Design the front plate of the right-hand gantry column on a wood router. It closes the column and stiffens it fore and aft. One per machine, 150 a year.

Take the column's lower rear inner corner as datum: x outward, y forward, z up.
- The upright wall behind it, x 0 to 10, has its front edge through (y, z) = (172, 380), (172, 344), (287, 229), (287, 111) and (226, 3).
- The foot plate's front edge is at y = 180, its top at z = 3.
- Above z = 200 the column also extends inward to x = -33. Below that, a fixed shield passes close to x = 0.
- A 2 mm cover closes the outer side. Its outer face is at x = 165 up to z = 272 and at x = 141 from z = 302.
- A neighbouring cover's lip ends at z = 405.5; the edges should line up.

Bending at the column: up to 200 N m.

One sheet can follow the whole front, so there are no cross seams where the column bends. I take 3 mm S235, laser-cut and folded four times: at the neck, at the brow, at the chin and at the foot. It lies on the wall's front edge and is welded to it. At the bottom it turns back and meets the foot plate edge to edge.

As the column's front flange at the neck, it works about 172 mm from the back. 200 N m gives 1.2 kN over 172 x 3 mm, or a little over 2 MPa.

The outer edge stops at x = 163 mm low down and 139 mm above, which leaves the cover its 2 mm. Between them the edge slopes with the shoulder. Below z = 200 mm the inner 33 mm is cut away for the shield. The top edge ends at 405.5 mm, in line with the lip.

The part in CadQuery (millimetres):

```python
"""Right column skin. The origin is the column's lower rear inner corner, but y runs to the rear here, so the front lies at negative y."""

import math
import cadquery as cq

SHEET, STOUT_SHEET, SKIN = 1.5, 2, 3
COLUMN_Z = 552
COLUMN_TOP = 950
COLUMN_W, COLUMN_D, COLUMN_H, NECK_D = 165, 290, COLUMN_TOP - COLUMN_Z, 175
OVERHANG, NOTCH_Z = 33, 200
CHIN, CHIN_Z, BROW_Z = 62, 110, 230
NECK_Z = BROW_Z + COLUMN_D - NECK_D
SHOULDER_IN, SHOULDER_ZS = 24, (270, 300)
SKIN_LAP = 180
SKIN_W, NECK_W = COLUMN_W - STOUT_SHEET, COLUMN_W - STOUT_SHEET - SHOULDER_IN
LIP = 9

COLUMN_LINE = [(-NECK_D, NECK_Z), (-COLUMN_D, BROW_Z), (-COLUMN_D, CHIN_Z), (CHIN - COLUMN_D, 0)]


def brow_depth(z):
    """Depth of the column where its front slopes at 45 degrees."""
    return COLUMN_D - (z - BROW_Z)


def inset(before, corner, after, t):
    """The corner on the other face of a sheet whose metal lies left of the line."""
    a, b, c = (cq.Vector(*p) for p in (before, corner, after))
    u, v = (b - a).normalized(), (c - b).normalized()
    p = b + (v - u) * (t / u.cross(v).z)
    return p.x, p.y


def along_x(points):
    """Picks the edges that cross the YZ plane at the given points."""
    return lambda e: any(math.hypot(e.Center().y - y, e.Center().z - z) < 0.1 for y, z in points)


low, high = SHOULDER_ZS
top = COLUMN_H + LIP - SHEET
outer = [(-NECK_D, top), *COLUMN_LINE, (-SKIN_LAP, 0)]
inner = [inset(a, b, c, SKIN) for a, b, c in zip(outer, outer[1:], outer[2:])]
profile = [*outer, (-SKIN_LAP, SKIN), *reversed(inner), (SKIN - NECK_D, top)]

# the neck bends the other way from the rest
convex = [inner[0], *COLUMN_LINE[1:]]
concave = [COLUMN_LINE[0], *inner[1:]]
skin = (
    cq.Workplane("YZ", origin=(-OVERHANG, 0, 0))
    .polyline(profile)
    .close()
    .extrude(OVERHANG + SKIN_W)
    .edges("|X")
    .filter(along_x(convex))
    .fillet(2 * SKIN)
    .edges("|X")
    .filter(along_x(concave))
    .fillet(SKIN)
)

# shoulder, cut square to the sloping brow
drop = (high - low) * math.sqrt(2)
brow = cq.Plane(origin=(0, -brow_depth(high), high), xDir=(1, 0, 0), normal=(0, -1, 1))
shoulder = (
    cq.Workplane(brow)
    .polyline([(NECK_W, 0), (NECK_W, 120), (SKIN_W + 7, 120), (SKIN_W + 7, -drop), (SKIN_W, -drop)])
    .close()
    .extrude(50, both=True)
)

notch = cq.Workplane("XY", origin=(-OVERHANG, -COLUMN_D, 0)).box(OVERHANG, COLUMN_D, NOTCH_Z, centered=False)

result = skin.cut(shoulder).cut(notch)
```
